A hard forearm cuff needs padding where it presses on the back of a child's arm. When the wearer straightens the wrist against the hand's stop, with 4 N m, the cuff bears down here, 71 mm behind the wrist axis.

The seat is a concave face, 26 mm long along the arm, curved across it to a radius of 90 mm and about 40 mm wide. The pad is fixed to that face and touches skin on the other. There is room for 7 mm between the seat and the arm. It meets sweat and daily wear, and is renewed each time the cuff is lent to another child, so it should cost very little.

The force is 4/0.071 = 56 N. Spread over the whole seat, 26 × 41 mm along the curve, that is about 53 kPa, so I cover all of it.

Closed-cell foam suits skin because it does not soak up sweat. I make it 5 mm thick, which leaves the arm a little of the 7 mm. The blank is a plain rectangle cut flat by laser, so a new wearer's size needs no cutting die. It is then curved warm over a form, through 26° at 90 mm radius on the glued face. A pad that already has the seat's curve does not pull at its glued edges. Old pads are peeled off and replaced.

The model, in FreeCAD:

```python
"""Cuff liner.

The origin is on the glued face, at the middle of one straight edge: x runs across the arm, y along it, and z out of the glued face there.
Only CUFF_LINER_X is measured along the arm, from the wrist axis; the pad's length comes from it.
"""

import FreeCAD as App
import Part
from FreeCAD import Vector

CUFF_LINER_X = (-84, -58)
CUFF_LINER_R = 90
CUFF_LINER_ANGLE = 26
CUFF_LINER_T = 5
CUFF_LINER = (CUFF_LINER_X[1] - CUFF_LINER_X[0], CUFF_LINER_T, CUFF_LINER_R, CUFF_LINER_ANGLE)


def pad(width, thickness, radius, angle):
    """A strip that runs along x from the origin and bends down. Its top is the glued face."""
    end = Part.Face(Part.makePolygon([
        Vector(0, -width / 2, -thickness),
        Vector(0, width / 2, -thickness),
        Vector(0, width / 2, 0),
        Vector(0, -width / 2, 0),
        Vector(0, -width / 2, -thickness),
    ]))
    return end.revolve(Vector(0, 0, -radius), Vector(0, 1, 0), angle)


result = pad(*CUFF_LINER)
Part.show(result)
```
